The gantry of a wood router runs on two rails. On each side a vertical steel plate, 15 mm thick, has to stand on two rail guide blocks. Please design the piece that joins them.

Measure from the plate's inner face and the blocks' top faces. The blocks' centreline lies 48 mm inboard of the plate, and their centres are 250 mm apart along the travel. Each block is 48 mm wide and 84 mm long, with four M6 threads, 8 mm deep, on a 35 mm square in its top. The fixed table hangs 20 mm above the blocks, and the side of the bed is 80 mm inboard of the plate.

One side carries up to 2 kN down and 730 N across the rails. Both blocks must sit in one plane and in line with the travel once the upright is finished. Wood dust everywhere. 240 a year.

The blocks need a flat, straight seat, and the plate above is steel, so the shoe is S235 plate welded to it. It is cut by laser and counterbored. The seat is milled only after welding, because the weld would pull it out of true.

The same milling leaves a lip 5 mm deep and 24 mm wide next to the upright. Both blocks are pushed against it, which lines them up with the travel.

The shoe is 336 mm long and 72 mm wide, which just covers both blocks. At 15 mm thick it leaves 5 mm under the table, so the screw heads may not stand proud: the counterbores are 6 mm deep, and an M6 x 16 then enters the block by 7 mm. Beside the upright the section is 20 mm thick, and 2 kN at 48 mm stresses it to about 4 MPa. Stiffness and thread length set the thickness, not strength.

CAD program (build123d, mm):

```python
"""Upright shoe."""

from build123d import *

SIDES = (1, -1)  # right, left
CLEAR = {4: 4.5, 5: 5.5, 6: 6.6, 8: 9, 10: 11}  # ISO 273 medium
SHOE_SINK = 6
RAILS = {25: dict(w=23, h=22, waist=16.6, m=6, hole=7, head=11, sink=9, top=40, gap=5.5, wide=48, long=84, steel=58, along=35, across=35, deep=8),
         20: dict(w=20, h=17.5, waist=14.6, m=5, hole=6, head=9.5, sink=8.5, top=30, gap=4.6, wide=44, long=77.5, steel=50.5, along=36, across=32, deep=6)}
Y_RAIL_X = 712
UPRIGHT_X, UPRIGHT_T = 760, 15  # inner face; plate
SHOE_W = 72
SHOE_L = 336
SHOE_LIP = 5
Y_BLOCK_SPAN = 250
UP = (0, 0, 1)
RIGHT = (1, 0, 0)
BACK = (0, 1, 0)
BELOW = (Align.CENTER, Align.CENTER, Align.MAX)


def frame(origin, z=UP, x=None):
    return Location(Plane(origin, x_dir=x or (BACK if abs(z[0]) > 0.9 else RIGHT), z_dir=z))


def on(normal, points):
    """Places on a face, their z pointing out of it."""
    return [frame(p, normal) for p in points]


def square(a, b=None):
    return [(i * a / 2, j * (b or a) / 2) for i in SIDES for j in SIDES]


def slab(x, y, z, mode=Mode.ADD):
    with Locations((sum(x) / 2, sum(y) / 2, sum(z) / 2)):
        Box(x[1] - x[0], y[1] - y[0], z[1] - z[0], mode=mode)


def drill(places, d, depth):
    with Locations(*places):
        Cylinder(d / 2, depth, align=BELOW, mode=Mode.SUBTRACT)


SHOE_HOLES = [(s * Y_BLOCK_SPAN / 2 + a, Y_RAIL_X - UPRIGHT_X + b) for s in SIDES for a, b in square(RAILS[25]["along"], RAILS[25]["across"])]
SHOE_SHOULDER = Y_RAIL_X + RAILS[25]["wide"] / 2 - UPRIGHT_X

with BuildPart() as shoe:
    slab((-SHOE_L / 2, SHOE_L / 2), (-SHOE_W, 0), (0, UPRIGHT_T))
    slab((-SHOE_L / 2, SHOE_L / 2), (SHOE_SHOULDER, 0), (-SHOE_LIP, 0))
    drill(on(UP, [(x, y, UPRIGHT_T) for x, y in SHOE_HOLES]), CLEAR[6], UPRIGHT_T)
    drill(on(UP, [(x, y, UPRIGHT_T) for x, y in SHOE_HOLES]), 10.5, SHOE_SINK)

result = shoe.part
```
